- A robot's turning base ends its swing by pushing a sliding steel pin toward a wall. This part sits between pin and wall, one for each direction, and is thrown away after a crash.
- Number: 1,000 a year, plus spares.
- Datum: the end face of the pin's foot. A round socket in it, 24.1 mm across and 8 mm deep, takes the part, which is glued in.
- The wall is flat and parallel to that face. Contact must begin when it is 70 mm away.
- Room around it: a channel 30.4 mm wide and 30 mm high, under a cover with a 17 mm wide slot for the pin.
- Normal duty: bear the drive's peak push of 22.5 kN without lasting damage.
- Crash: take about 2.6 kJ while the pin moves on by no more than 48 mm. Friction takes the rest of the swing's 2.8 kJ.
- It lies in a damp iron housing.

The part must stay elastic at 22.5 kN, then give way steadily and use up 2.6 kJ. A plain metal tube that folds along its length does both, and needs only a saw cut. A spring would throw the arm back.

I use drawn 6063-T6 tube, which is ductile enough to fold and doesn't rust. The 24 mm outside diameter fits the socket. The length is 8 + 70 = 78 mm, so the free end meets the wall at the right moment.

The wall thickness is the real choice. At 3 mm the section is 198 mm², and the drive's push gives 114 MPa, below a yield of at least 170 MPa. At 2 mm it would be 163 MPa, with almost nothing in hand.

I estimate a mean folding force of 58 kN. Over 45 mm that takes 2.6 kJ, and leaves 3 mm of the permitted travel. The channel gives the folds about 3 mm on each side. The energy has no real margin, so a crash test must confirm it.

The model, in CadQuery:

```python
"""Crush tube, along Z. It stands on the socket's floor at z = 0; the datum, the end face of the pin's foot, is at z = 8."""

import cadquery as cq

CRUSH_TUBE = 24
CRUSH_WALL = 3
CRUSH_FREE = 70
CRUSH_SOCKET = 8


def make_crush_tube():
    return (
        cq.Workplane("XY")
        .circle(CRUSH_TUBE / 2)
        .circle(CRUSH_TUBE / 2 - CRUSH_WALL)
        .extrude(CRUSH_SOCKET + CRUSH_FREE)
    )


result = make_crush_tube()
```
